- Stiffens the corner where an upright post meets a level crossbar in a concrete mixer's frame.
- Datum: the inside corner. The post's face rises from it and is 40 mm wide; the crossbar's top runs from it at 90° and is 30 mm wide. Both are steel tubes with 2 mm walls, centred on one plane.
- Worst load: a 400 N shove along the crossbar, 630 mm above its top, taken by one post. Assume that the corner joint itself gives no help.
- Rain, slurry and washing down.
- Two in each machine, 3,000 a year.

The shove turns the post about the corner with 400 N × 0.63 m = 252 N m. A strut at 45° loads both tubes alike and needs the same cut at each end.

I let its centre line meet each face 78 mm from the corner. It then passes 78/√2 = 55 mm from the corner and carries 252/0.055 = 4,600 N. Square tube of 20 × 20 × 1.5 mm has about 105 mm² of steel, so the stress is 44 MPa, low for S235.

The 20 mm width leaves 5 mm of crossbar on either side for a fillet weld, and 10 mm on the post. Both ends are sawn at 45° and lie flat on their faces. The long side measures 130 mm and the short side 90 mm. It is welded all round, which also closes the tube against water, and painted with the frame.

The part in OpenSCAD (millimetres):

```openscad
// Brace, drawn upright: z is its centre line, with the origin halfway along. The frame's inside corner lies 55 mm away on +x.

$fn = 96;

SQUARE = 20;
SQUARE_WALL = 1.5;
BRACE_LEG = 78;

half = BRACE_LEG / sqrt(2);

module rounded_rect(w, h, r) {
    offset(r = r)
        offset(delta = -r)
            square([w, h], center = true);
}

module box_tube(w, h, wall, start, end) {
    translate([0, 0, start])
        linear_extrude(height = end - start)
            difference() {
                rounded_rect(w, h, 2 * wall);
                rounded_rect(w - 2 * wall, h - 2 * wall, wall);
            }
}

module mitre() {
    rotate([90, 0, 0])
        linear_extrude(height = 2 * SQUARE, center = true)
            polygon([
                [-SQUARE, -half - SQUARE],
                [SQUARE, -half + SQUARE],
                [SQUARE, half - SQUARE],
                [-SQUARE, half + SQUARE]
            ]);
}

intersection() {
    box_tube(SQUARE, SQUARE, SQUARE_WALL, -half - SQUARE, half + SQUARE);
    mitre();
}
```
